We need the piece that closes a 220 mm square quadcopter from above and keeps its moulded cage square. It must be stiff in its own plane and let air through to the rotors.

From the craft's centre, with the front toward -y:

- It lies on flat plastic, and its upper face is 0.8 mm higher. The supporting rim is flat out to ±109, with corners of radius 34.
- Screws of 1.7 mm thread: (±36, 0), (0, ±36), (±95.4, ±95.4), (±103.8, 0), (0, -103.8), (±29, 104).
- Four rotors, 98 across, turn below at (±54.5, ±54.5).
- A battery 44 square, turned 45°, lifts out through the middle. Fingers pinch it on two opposite flats.
- At the rear a plastic cap covers a 2.4 GHz antenna, which metal would screen. The cap's edge runs from (±4, 80.6) to (±24.9, 101.6) and on to the rear.

Wall touches of 0.55 J reach it through the cage. Users handle its edges. 40,000 a year.

Stiffness in the plane at 0.8 mm calls for metal. Aluminium 7075-T6 has about twelve times the modulus of glass-filled nylon. At 40,000 a year a progressive die pierces and blanks it.

A border 5 mm wide follows the rim. Spokes 2.6 mm wide tie the screws together and cross over each rotor in a 10 mm pad. They cover less than a tenth of each disc, so most of the air passes.

The middle opening clears the battery's flats by about 0.9 mm near its corners. Along the diagonals it widens to about radius 51.5, which leaves room for fingers at the grips. The rear is cut away to the cap's outline, so no metal lies over the antenna.

The 13 holes are 2.2 mm, which gives the screws 0.25 mm a side. The sheet is too limp to tumble, so brushes break the cut edges by 0.2 mm on both faces before painting. Four small slots pierce the front panel.

CAD program (CadQuery, mm):

```python
"""Top frame."""

import math
import cadquery as cq

CLEAR_D = 2.2
HALF = 110
CORNER_R = 35
SHEET = 0.8
EDGE_BREAK = 0.2  # brushed off the top frame's cut edges on both faces
RIM_BULGE = 1
WALL_HALF = 25
CORNER_SCREW, EDGE_SCREW, BAY_SCREW, REAR_SCREW = 95.4, 103.8, 36, (29, 104)
BORDER, SPOKE, HUB_HALF, CORNER_PAD, SIDE_PAD = 104, 2.6, 5, 89, 100
CAP_TIP = (4, 80.5)
CAP_SHOULDER = (WALL_HALF, 101.5)
VENTS, VENT_W, VENT_L = [(6, -84.5), (13, -92)], 4.2, 6.3
MOTOR = 54.5


def polar(r, degrees):
    return r * math.cos(math.radians(degrees)), r * math.sin(math.radians(degrees))


def turned(points, degrees):
    c, s = polar(1, degrees)
    return [(x * c - y * s, x * s + y * c) for x, y in points]


def about_y(half):
    """An outline that is symmetric about the y axis, from its right half."""
    return list(half) + [(-p[0], *p[1:]) for p in half[::-1] if p[0]]


def rect(x0, x1, y0, y1):
    return [(x0, y0), (x1, y0), (x1, y1), (x0, y1)]


def square(half):
    return rect(-half, half, -half, half)


def pair(spot):
    return [spot, (-spot[0], spot[1])]


def cross(r, start=0):
    return [polar(r, start + 90 * k) for k in range(4)]


def outline(points):
    """A closed wire from corners (x, y, corner radius), counterclockwise."""
    if sum(a[0] * b[1] - a[1] * b[0] for a, b in zip(points, points[1:] + points[:1])) < 0:
        points = points[::-1]
    face = cq.Face.makeFromWires(cq.Wire.makePolygon([cq.Vector(x, y, 0) for x, y, _ in points], close=True))
    for x, y, r in points:
        corner = min(face.Vertices(), key=lambda v: (v.Center() - cq.Vector(x, y, 0)).Length)
        face = face.fillet2D(r, [corner])
    return face.outerWire()


def spun(points, degrees):
    return [(*q, *p[2:]) for p, q in zip(points, turned([p[:2] for p in points], degrees))]


def flipped(points, sx=1, sy=1):
    return [(p[0] * sx, p[1] * sy, *p[2:]) for p in points]


LUG_SCREWS = [(0, -EDGE_SCREW), *pair((EDGE_SCREW, 0)), *pair(REAR_SCREW)]
TOP_SCREWS = [*cross(BAY_SCREW), *LUG_SCREWS, *square(CORNER_SCREW)]


def top_frame_edge():
    edge, r = HALF - RIM_BULGE, CORNER_R - RIM_BULGE
    return about_y([(edge, -edge, r), (edge, edge, r), (WALL_HALF, edge, 0.5), (*CAP_SHOULDER, 1), (*CAP_TIP, 1)])


def top_frame_windows():
    """The openings between the spokes, as corners with their radii."""
    s = SPOKE / math.sqrt(2)  # a diagonal spoke's half width, measured along x
    near, far, line, rib = MOTOR - HUB_HALF, MOTOR + HUB_HALF, 2 * MOTOR, SPOKE / 2
    swap = lambda points: [(p[1], p[0], *p[2:]) for p in points]
    border = lambda offset, total: ((total - offset) / 2, (total + offset) / 2, 1)  # where the border along the rear cap, or the front panel's edge, meets a spoke
    outer = [(far, line + s - far, 1.5), (far, far - s, 1.5), (CORNER_PAD + s, CORNER_PAD, 1.5), (101.3, CORNER_PAD, 1.5), (BORDER, 82.5, 25)]
    inner = [(BAY_SCREW + 7, rib, 1), (BAY_SCREW + 5, 2 * rib, 1), (33.8, 2 * rib, 0.8), (39.7, 39.7 - s, 1.5), (near + s, near, 1.5), (line - s - near, near, 1.5)]
    outer_side = outer + [(BORDER, 11, 2.5), (line + s - 11, 11, 2.5)]
    inner_side = inner + [(SIDE_PAD, line - s - SIDE_PAD, 1.5), (SIDE_PAD, rib, 1.2)]
    rear = [swap(outer) + [(32.5, BORDER, 2), border(71.5, line + s)], swap(inner) + [border(71.5, line - s), (rib, rib + 71.5, 1.5)]]
    front = [swap(outer) + [(WALL_HALF, BORDER, 2), (WALL_HALF, WALL_HALF + 73, 1.5), border(73, line + s)], swap(inner) + [border(73.5, line - s), (rib, rib + 73.5, 1.5)]]
    vents = [[(x, y, 0.5), (x + VENT_W, y - VENT_W, 0.5), (x + VENT_W, y - VENT_W - VENT_L, 0.5), (x, y - VENT_L, 0.5)] for x, y in VENTS]
    right = [outer_side, inner_side, *rear, *(flipped(w, sy=-1) for w in (outer_side, inner_side, *front)), *vents]
    star = [p for k in range(4) for p in spun([(31, -1.4, 0.8), (32.4, 0, 0.8), (31, 1.4, 0.8), (36.8, 36.8, 0.8)], 90 * k)]
    return [star, *right, *(flipped(w, sx=-1) for w in right)]


frame = (
    cq.Workplane("XY")
    .newObject([outline(points) for points in (top_frame_edge(), *top_frame_windows())])
    .toPending()
    .extrude(SHEET)
)
frame = frame.faces("|Z").edges().chamfer(EDGE_BREAK)
screw_holes = cq.Workplane("XY").pushPoints(TOP_SCREWS).circle(CLEAR_D / 2).extrude(SHEET)

result = frame.cut(screw_holes)
```
